Lower case of a 1.3 kg benchtop centrifuge, 10,000 a year. Datum: rotor axis and bench, y to the rear, mm.
- Upper case: seam at z 18, 177 wide, y −95.5 to 89.5, wall 2.5, rebated 1.25 deep on the inside up to z 20.2 for a locating lip. Its screw bosses end at z 54, at x ±57, y −63 and 56. Screws 2.9 × 9.5, heads 5.5, come from below.
- Rubber feet on those axes: stems 7.8, barbs 8.6, against an underside at z 8.
- Three steel bars, 96 × 16 × 16, with a 6.5 hole through the middle: (0, ±58.5) along x, (−66, −3.5) along y. Screws 2.9, washers 18.
- Three soft motor mounts, radius 40, at 60°, 180°, 300°: 6 mm sleeves clamped from z 24.5 to 27; 11 mm bores that may sway 0.8; feet that land at z 10.5.
- Circuit board: underside z 18.2, screws at x 42 and 74, y −41.5 and 34.5.
- Spills drip at (0, −76). Motor and board need air.

Ballast, motor and circuit board stand on this floor and are fitted from above, so I make it a tray with a straight pull, injection moulded in flame-rated ABS, 2.5 mm thick.

Four towers rise to z 54 and meet the upper case's bosses. Each is hollow from below: the screw sits under a 2.5 mm web at the top, and the foot plugs the 7.6 mm mouth. A lip 2 mm high, inside the seam, locates the upper case.

Low ribs box in each bar with 0.3 mm at its sides and 0.5 at its ends, and a post in the bar's hole takes the screw. Each motor post has steps. The widest, 9.4 mm, stops the 11 mm bore after 0.8 mm. The next carries the sleeve at z 24.5, and the top, about 5.7 mm across after draft, goes through it. These posts are cored from below against sink marks.

Three rows of nine slots let air in, and one more slot drains the spill point.

The model, in CadQuery:

```python
"""Base."""

import math
import cadquery as cq

WALL = 2.5
MID_Y = -3.5
FOOT_H = 8
SEAM = 18
SEAM_ROW = (88.5, -95.5, 88, 0.75)  # half width, front, back, fullness
LIP_H, LIP_INSET = 2, 1.45  # locating lip
FLOOR = FOOT_H + WALL
SPINE_HALF = 30
SPINE_Y = 89.5
SPINE_CORNER = 4
TOWER_TOP, TOWER_BORE = 54, 7.6  # screw towers over the feet
TOWERS = [(sx * 57, MID_Y + sy * 59.5) for sx in (-1, 1) for sy in (-1, 1)]
PILOT = 2.3
DRIVER_W, DRIVER_L, DRIVER_AT = 40, 84, (58, MID_Y, 18.2)
DRIVER_HOLES = [(sx * (DRIVER_W / 2 - 4), sy * (DRIVER_L / 2 - 4)) for sx in (-1, 1) for sy in (-1, 1)]
LATCH_Y = -76.1
PLATE_Z = FLOOR + 4
PLATE_T = 3
MOUNT_R = 40
CUP_BORE = 11
CUP_H = 10
SLEEVE_H = 2.5
SWAY = 0.8
POST_D = 6
POST_STEP_D = 8
MOTOR_Z, POST_TOP = PLATE_Z + PLATE_T, PLATE_Z + CUP_H + SLEEVE_H
BALLAST_L = 96
BALLAST_W = 16
BALLASTS = [(0, -58.5, 0), (0, 58.5, 0), (-66, MID_Y, 90)]  # x, y, angle


def tan(degrees):
    return math.tan(math.radians(degrees))


def polar(r, degrees):
    return r * math.cos(math.radians(degrees)), r * math.sin(math.radians(degrees))


def turn(point, degrees):
    return polar(math.hypot(*point), math.degrees(math.atan2(point[1], point[0])) + degrees)


MOUNTS = [polar(MOUNT_R, a) for a in (60, 180, 300)]


def post(x, y, z0, z1, d, draft=0):
    """A round post or hole, d across at z0, that narrows toward z1."""
    return (
        cq.Workplane("XZ")
        .polyline([(0, z0), (d / 2, z0), (d / 2 - abs(z1 - z0) * tan(draft), z1), (0, z1)])
        .close()
        .revolve(360, (0, 0, 0), (0, 1, 0))
        .translate((x, y, 0))
    )


def slab(x0, x1, y0, y1, z0, z1, draft=0, corner=0):
    """A block that has these sizes at z0 and narrows toward z1."""
    plans = []
    for z, tuck in ((z0, 0), (z1, abs(z1 - z0) * tan(draft))):
        plan = cq.Sketch().rect(x1 - x0 - 2 * tuck, y1 - y0 - 2 * tuck)
        if corner:
            plan = plan.vertices().fillet(corner - tuck).reset()
        plans.append(plan.moved(cq.Location(((x0 + x1) / 2, (y0 + y1) / 2, z))))
    return cq.Workplane().placeSketch(*plans).loft()


def outline(inset, z):
    """The body's plan at the seam, between a circle (fullness 0.55) and a square."""
    half, front, back, k = SEAM_ROW
    reach = [3 * k * t * (1 - t) ** 2 + t * t * (3 - 2 * t) for t in (0, 0.2, 0.4, 0.6, 0.8, 1)]
    ring = [turn((-u, v), a) for a in (0, 90, 180, 270) for u, v in zip(reach, reach[:0:-1])]
    points = [(u * (half - inset), (back + front) / 2 + v * ((back - front) / 2 - inset)) for u, v in ring]
    return cq.Workplane(origin=(0, 0, z)).spline(points, periodic=True, makeWire=True)


def lip(inset, height):
    """The plan of the seam, raised."""
    spine = slab(inset - SPINE_HALF, SPINE_HALF - inset, 60, SPINE_Y - inset, SEAM, SEAM + height)
    return outline(inset, SEAM).extrude(height).union(spine)


def tray(inset, top):
    """The base as a solid, less inset of its walls."""
    bottom = FOOT_H + inset
    sections = [outline(inset + tuck, z).val() for tuck, z in ((2.2, bottom), (1, bottom + 3.5), (0, top))]
    spine = slab(inset - SPINE_HALF, SPINE_HALF - inset, 50, SPINE_Y - inset, top, bottom, 2, SPINE_CORNER - inset)
    return cq.Workplane(obj=cq.Solid.makeLoft(sections)).union(spine)


def make_base():
    posts = [(x, y, POST_TOP) for x, y in MOUNTS]
    posts += [(DRIVER_AT[0] + x, DRIVER_AT[1] + y, DRIVER_AT[2]) for x, y in DRIVER_HOLES]
    posts += [(x, y, FLOOR + BALLAST_W - 0.2) for x, y, _ in BALLASTS]
    (x0, y0), (x1, y1) = TOWERS[0], TOWERS[-1]

    base = tray(0, SEAM).union(lip(LIP_INSET, LIP_H)).cut(tray(WALL, SEAM + LIP_H))

    # ribs from tower to tower and round the ballast
    spots = [cq.Location((x, y, 0), (0, 0, 1), angle) for x, y, angle in BALLASTS]
    floor = cq.Workplane(origin=(0, 0, FLOOR))
    ribs = (
        cq.Workplane(origin=(0, MID_Y, FLOOR))
        .rect(x1 - x0 + 1.4, y1 - y0 + 1.4)
        .rect(x1 - x0 - 1.4, y1 - y0 - 1.4)
        .extrude(2)
        .union(floor.pushPoints(spots).rect(BALLAST_L + 4, BALLAST_W + 3.4).extrude(2))
        .cut(floor.pushPoints(spots).rect(BALLAST_L + 1, BALLAST_W + 0.6).extrude(2))
    )
    base = base.union(ribs)

    for x, y, top in posts:
        base = base.union(post(x, y, FLOOR, top, POST_D, 0.5))
    for x, y in MOUNTS:
        base = base.union(post(x, y, FLOOR, PLATE_Z + CUP_H, POST_STEP_D, 0.5))
        base = base.union(post(x, y, FLOOR, MOTOR_Z + 1, CUP_BORE - 2 * SWAY, 0.5))
    for x, y, top in posts:
        base = base.cut(post(x, y, top, max(top - 9.7, FLOOR - 1), PILOT + 0.05, 0.5))
    for x, y in MOUNTS:
        base = base.cut(post(x, y, FOOT_H, PLATE_Z + 1, 5, 1))
    for x, y, _ in BALLASTS:
        base = base.cut(post(x, y, FOOT_H, PLATE_Z, 3, 1))

    for x, y in TOWERS:  # the case screws sit deep in these, under the feet
        base = base.union(post(x, y, FLOOR, TOWER_TOP, TOWER_BORE + 3.6, 1))
        base = base.cut(post(x, y, FOOT_H, TOWER_TOP - WALL, TOWER_BORE, 1))
        base = base.cut(post(x, y, TOWER_TOP - WALL, TOWER_TOP, 3.3))

    # vents, and a drain under the latch
    vents = [(0, LATCH_Y)] + [(x, MID_Y + 6 * i) for x in (-22, 47, 68) for i in range(-4, 5)]
    return base.cut(cq.Workplane().pushPoints(vents).slot2D(14, 2).extrude(FLOOR))


result = make_base()
```
